- Clip-on pad that takes scuffs and knocks on the rim of a propeller guard ring. 400,000 a year, four to a craft.
- Datum: ring axis; z = 0 at the upper edge of the ring's opening.
- Ring surface: the top starts at radius 73 and falls outward at 14°. It rounds over at R1.8 into a skirt that leans out by 5° and ends at radius 83.2, z = -13. The skin is 0.95 mm thick.
- The top has a slot, 7.3 mm along the rim and 1.4 mm wide, centred at radius 79.35.
- Two notches in the skirt's foot, 7.7 mm wide there and 7.1 mm at the top, lie 15° to either side of the slot. Their upper edges are at z = -10.8.
- It goes on from above, by hand.
- A level knock of up to 30 N lands on its outer face.
- Propeller inside radius 68.

Polypropylene suits a pad that must clip on over a skirt and then take blows. The pad covers 49° of the rim, about 70 mm, and wraps both top and skirt, so a knock is spread over a length of ring.

A 7 x 1.1 mm tongue drops into the slot and stops the pad from creeping round. Two barbs, 6 mm wide and 0.8 mm deep, spring over the skirt's foot and catch in the notches.

The wall is 1.3 mm at the two ends and along the upper edge. Elsewhere the inner face is relieved by 0.4 mm, down to the foot, which saves mass. The pad then bears on these edges, a middle rib and lands at the barbs, and passes a knock to the ring there. Five ribs cross the top. The pad is moulded over a core shaped like the ring, with two slides to clear the barbs.

The part in FreeCAD (millimetres):

```python
"""Bumper."""

import math
import FreeCAD as App
import Part
from FreeCAD import Vector

WALL = 1.0
PIN_DRAFT, RIB_DRAFT, SHUT_DRAFT = 0.7, 0.55, 3.5     # tongue; rib and lands inside; the two ends, where steel shuts on steel
RING_IN = 73
RING_OUT = 83.2
RING_DEPTH = 13
CROWN_SLOPE = 14
SKIRT_DRAFT = 5
CREASE_R = 1.8
BUMPER_ARC, BUMPER_IN, BUMPER_WALL = 49, 75.3, 1.3
RIB_COUNT, RIB_STEP, RIB_W, RIB_H = 5, 10, 1.2, 1.4
TONGUE_R, TONGUE_T, TONGUE_W, TONGUE_DEPTH = 78.8, 1.1, 7, 8
CLIP_AT, CLIP_W, CLIP_Z, CLIP_BARB = 15, 6, -11, 0.8
RELIEF, RELIEF_LAND, RELIEF_RIB_W = 0.4, 1.3, 0.8                                       # the bumper is hollowed from inside

ORIGIN, Z_AXIS = Vector(0, 0, 0), Vector(0, 0, 1)


def tan(degrees):
    return math.tan(math.radians(degrees))


def polar(r, degrees):
    return r * math.cos(math.radians(degrees)), r * math.sin(math.radians(degrees))


def oblong(x0, x1, y0, y1):
    return [(x0, y0), (x1, y0), (x1, y1), (x0, y1)]


def across(points, width):
    """A side view of (x, z) points, extruded evenly to both sides of y = 0."""
    corners = [Vector(x, -width / 2, z) for x, z in points]
    return Part.Face(Part.makePolygon(corners + corners[:1])).extrude(Vector(0, width, 0))


def drafted(points, z0, z1, draft):
    """A convex, counterclockwise plan at z0, extruded to z1 with its sides leaning in by the draft."""
    lean = abs(z1 - z0) * tan(draft)
    base = [Vector(x, y, z0) for x, y in points]
    end = []
    for i, corner in enumerate(base):
        before = Z_AXIS.cross(corner - base[i - 1]).normalize()
        after = Z_AXIS.cross(base[(i + 1) % len(base)] - corner).normalize()
        end.append(corner + (before + after) * (lean / (1 + before.dot(after))) + Vector(0, 0, z1 - z0))
    return Part.makeLoft([Part.makePolygon(base + base[:1]), Part.makePolygon(end + end[:1])], True, True)


def crown_z(r, inset=0):
    """Height of a ring's sloping top at radius r, in the ring's frame."""
    return -(r - RING_IN) * tan(CROWN_SLOPE) - inset / math.cos(math.radians(CROWN_SLOPE))


def skirt_r(z, inset=0):
    return RING_OUT - inset - (z + RING_DEPTH) * tan(SKIRT_DRAFT)


CLIP_Y = polar(RING_OUT - 0.5, CLIP_AT)[1]


def ring_sector(inset, start, arc):
    """A length of the ring, filled from radius start outward, with its faces moved in by the inset."""
    crease_z = crown_z(skirt_r(crown_z(RING_OUT - 1, inset), inset), inset)
    top = Vector(start, 0, crown_z(start, inset))
    crease = Vector(skirt_r(crease_z, inset), 0, crease_z)
    foot = Vector(skirt_r(-RING_DEPTH, inset), 0, -RING_DEPTH)
    inner = Vector(start - 1, 0, -RING_DEPTH)

    # the crease is rounded
    radius = CREASE_R - inset / 5
    to_top, to_foot = (top - crease).normalize(), (foot - crease).normalize()
    half = to_top.getAngle(to_foot) / 2
    arc_start = crease + to_top * (radius / math.tan(half))
    arc_end = crease + to_foot * (radius / math.tan(half))
    arc_mid = crease + (to_top + to_foot).normalize() * (radius / math.sin(half) - radius)

    lines = Part.makePolygon([arc_end, foot, inner, top, arc_start])
    section = Part.Face(Part.Wire(lines.Edges + [Part.Arc(arc_start, arc_mid, arc_end).toShape()]))
    section.rotate(ORIGIN, Z_AXIS, -arc / 2)
    return section.revolve(ORIGIN, Z_AXIS, arc)


def bumper_wedge(land=0.0):
    """The room between the bumper's two ends, which lean, less a land at each."""
    half = BUMPER_ARC / 2 - math.degrees(land / RING_OUT)
    return drafted([(0, 0), polar(2 * RING_OUT, -half), polar(2 * RING_OUT, half)], -RING_DEPTH - 1, 3, SHUT_DRAFT)


def bumper_relief():
    """The hollow in the bumper's inner face. Its rim, a rib in the middle and a land at each barb are left, and pass a knock on to the ring."""
    relief = ring_sector(-RELIEF, BUMPER_IN + RELIEF_LAND, BUMPER_ARC + 4).common(bumper_wedge(RELIEF_LAND))
    for y, half in ((0, RELIEF_RIB_W / 2), *((side * CLIP_Y, CLIP_W / 2 + 1) for side in (-1, 1))):
        relief = relief.cut(drafted(oblong(0, RING_OUT + 2, y - half, y + half), 0, -RING_DEPTH - 1, RIB_DRAFT))
    return relief


def make_bumper():
    start, end, top = BUMPER_IN + 0.3, RING_OUT - 0.6, -BUMPER_WALL - RIB_H
    rib = [(start, crown_z(start, -WALL / 2)), (start + 0.3, crown_z(start, top)), (end - 0.5, crown_z(end - 0.5, top)), (end, crown_z(end, top + RIB_H / 2)), (end, crown_z(end, -0.1))]
    barb = [(skirt_r(CLIP_Z) + 0.5, CLIP_Z), (skirt_r(CLIP_Z) - CLIP_BARB, CLIP_Z), (skirt_r(CLIP_Z) - CLIP_BARB, CLIP_Z - 0.4), (RING_OUT + 0.1, -RING_DEPTH), (RING_OUT + 0.5, -RING_DEPTH)]
    bumper = ring_sector(-BUMPER_WALL, BUMPER_IN, BUMPER_ARC + 4).common(bumper_wedge())
    ribs = [across(rib, RIB_W).rotated(ORIGIN, Z_AXIS, RIB_STEP * (i - (RIB_COUNT - 1) / 2)) for i in range(RIB_COUNT)]
    bumper = bumper.multiFuse(ribs).removeSplitter()
    bumper = bumper.cut(ring_sector(0, BUMPER_IN - 2, BUMPER_ARC + 8))
    bumper = bumper.cut(bumper_relief())
    # tongue that sets it in the ring's slot
    tongue = drafted(oblong(TONGUE_R, TONGUE_R + TONGUE_T, -TONGUE_W / 2, TONGUE_W / 2), crown_z(TONGUE_R) + RELIEF + 0.2, -TONGUE_DEPTH, PIN_DRAFT)
    bumper = bumper.fuse(tongue).removeSplitter()
    # two barbs that clip into the notches of the skirt
    barbs = [across(barb, CLIP_W).rotated(ORIGIN, Z_AXIS, angle) for angle in (-CLIP_AT, CLIP_AT)]
    return bumper.multiFuse(barbs).removeSplitter()


result = make_bumper()
Part.show(result)
```
